- Guides a sealed battery tube, on its left side as seen from the bow, as it slides into an underwater vehicle from the bow.
- Datum: the tube's axis at its bow end; y runs aft, x to this side.
- Tube: 85 across, 300 long. M3 threads in it point 45° down and outward, at y = 7, 19, 281 and 293.
- Rail: a groove 2.5 high, centred 43.5 below the axis, from y = -27 to 327. It opens toward the tube at x = 32 and is 3.5 deep, but 5.5 deep up to y = 15. The upper and lower corners of that deep end are rounded at 1 mm, so a blade that lies on the groove's lower face meets them at y = 14. The mouth at the bow narrows from 7.5 high to 2.5 over its first 10 mm.
- A spring catch in the rail is lifted by whatever slides in, then drops its toe just ahead of y = 0 and holds the battery there.
- In a 10 g head-on knock, half of 300 N passes from the tube to that toe.
- The battery must stop at home, and must not go in the wrong way round.
- Sand, salt water, gloved hands. 50 a year.

A thin blade in a sandy groove has to be tough and free of rust: 2 mm stainless, laser-cut and bent once. It leaves 0.5 mm of height free in the groove, and 0.4 mm at its floor.

The runner is 312 mm long and ends at y = 0, where the toe drops. Its stern end is pointed over 11 mm, so it finds the groove and lifts the catch. Two legs fold up by 135° to lie against the tube at 45°, each with two holes for the M3 screws.

The knock enters at the runner's bow end, so the leg there is 42 mm long and the stern one 26 mm. The inner corners beside the legs are rounded at 2 mm against cracks.

At the bow a lug, 14 mm long, sticks out 2 mm further. It fits only the deep part of the groove and stops against its end, which sets the home position. With the battery turned round, the lug leads and meets the same stop after only 41 mm of groove.

The model, in OpenSCAD:

```openscad
/* Battery shoe left.
A runner that slides in a rail's groove, with a leg to each end of the tube.
x runs inward from the runner's outer edge, which is 35.1 to the side of the tube's axis; y runs aft, with the tube's bow end at -170; z runs up from the runner's underside, 44.75 below the axis. */

$fn = 96;
eps = 0.01;

PLATE = 12;
FLOOR_Z = 21;  // middle of the plate that the rail stands on, above the vehicle's feet
FLOOR_TOP = FLOOR_Z + PLATE / 2;
CLEAR_3 = 3.4;  // clearance hole
BATTERY_Z = 75.5;
BATTERY_FRONT_Y = -170;
BATTERY_D = 85;
BATTERY_L = 300;
SHOE_T = 2;
SHOE_ANGLE = 45;
SHOE_BEND_R = 2;
SHOE_LIP = 5;
SHOE_SCREWS_AT = [7, 19];
SHOE_L = [42, 26];  // the leg at the bow is the longer, for it takes the bump
SHOE_ROOT_R = 2;
RUNNER_Y = [-170, 142];  // one runner a side, pointed at the stern
RUNNER_W = 7.6;
RUNNER_PLAY = 0.4;
RUNNER_POINT = [4, 11];
RUNNER_LUG = [2, 14];  // at the bow end: it stops the battery at home, and keeps it out if it is turned round
RAIL_X = 32;
RAIL_H = 10;
RAIL_GROOVE = [2.5, 3.5];

BATTERY_REAR_Y = BATTERY_FRONT_Y + BATTERY_L;
SHOE_LEGS = [
    [BATTERY_FRONT_Y, BATTERY_FRONT_Y + SHOE_L[0]],
    [BATTERY_REAR_Y - SHOE_L[1], BATTERY_REAR_Y]
];
SHOE_SCREWS_Y = [for (at = SHOE_SCREWS_AT) each [BATTERY_FRONT_Y + at, BATTERY_REAR_Y - at]];
SHOE_Z = FLOOR_TOP + (RAIL_H - RAIL_GROOVE[0]) / 2;  // underside of the runners
SHOE_TIP_X = RAIL_X + RAIL_GROOVE[1] - RUNNER_PLAY;
SHOE_BEND_Z = SHOE_Z + SHOE_T + SHOE_BEND_R - BATTERY_Z;
SHOE_BEND_X = (BATTERY_D / 2 + SHOE_T + SHOE_BEND_R + SHOE_BEND_Z * cos(SHOE_ANGLE)) / sin(SHOE_ANGLE);
SHOE_REACH = -SHOE_BEND_X * cos(SHOE_ANGLE) - SHOE_BEND_Z * sin(SHOE_ANGLE);  // from the bend to the screws
SHOE_ROOT = SHOE_TIP_X - SHOE_BEND_X;  // from the runner's outer edge to the bend

function arc(centre, r, from, to, steps = 36) =
    [for (i = [0:steps]) let (a = from + (to - from) * i / steps) centre + r * [cos(a), sin(a)]];

// The section of a leg. Its underside starts at the origin along x, and it bends upward.
module bent_strip() {
    centre = [SHOE_ROOT, SHOE_T + SHOE_BEND_R];
    bend_end = 90 - SHOE_ANGLE;
    rim = (SHOE_REACH + SHOE_LIP) * [-cos(SHOE_ANGLE), sin(SHOE_ANGLE)];
    outside = arc(centre, SHOE_BEND_R + SHOE_T, -90, bend_end);
    inside = arc(centre, SHOE_BEND_R, bend_end, -90);
    polygon(concat(
        [[0, 0]],
        outside,
        [outside[len(outside) - 1] + rim, inside[0] + rim],
        inside,
        [[0, SHOE_T]]
    ));
}

module runner_outline() {
    bow = RUNNER_Y[0];
    stern = RUNNER_Y[1];
    bow_leg = SHOE_LEGS[0][1];
    stern_leg = SHOE_LEGS[1];

    // runner and roots of the legs, with rounded inner corners
    offset(r = -SHOE_ROOT_R) offset(delta = SHOE_ROOT_R)
        polygon([
            [0, bow],
            [SHOE_ROOT, bow],
            [SHOE_ROOT, bow_leg],
            [RUNNER_W, bow_leg],
            [RUNNER_W, stern_leg[0]],
            [SHOE_ROOT, stern_leg[0]],
            [SHOE_ROOT, stern_leg[1]],
            [RUNNER_W, stern_leg[1]],
            [RUNNER_W, stern],
            [RUNNER_POINT[0], stern],
            [0, stern - RUNNER_POINT[1]]
        ]);

    // lug
    translate([-RUNNER_LUG[0], bow])
        square([RUNNER_LUG[0] + 1, RUNNER_LUG[1]]);
}

module battery_shoe_left() {
    x = SHOE_TIP_X - BATTERY_D / 2 * sin(SHOE_ANGLE);
    z = BATTERY_Z - BATTERY_D / 2 * cos(SHOE_ANGLE) - SHOE_Z;
    difference() {
        union() {
            linear_extrude(SHOE_T) runner_outline();
            for (leg = SHOE_LEGS)
                translate([0, leg[1], 0])
                    rotate([90, 0, 0])
                        linear_extrude(leg[1] - leg[0]) bent_strip();
        }
        for (y = SHOE_SCREWS_Y)
            translate([x, y, z])
                rotate([0, SHOE_ANGLE, 0])
                    translate([0, 0, -2 * SHOE_T])
                        cylinder(d = CLEAR_3, h = 2 * SHOE_T + eps);
    }
}

battery_shoe_left();
```
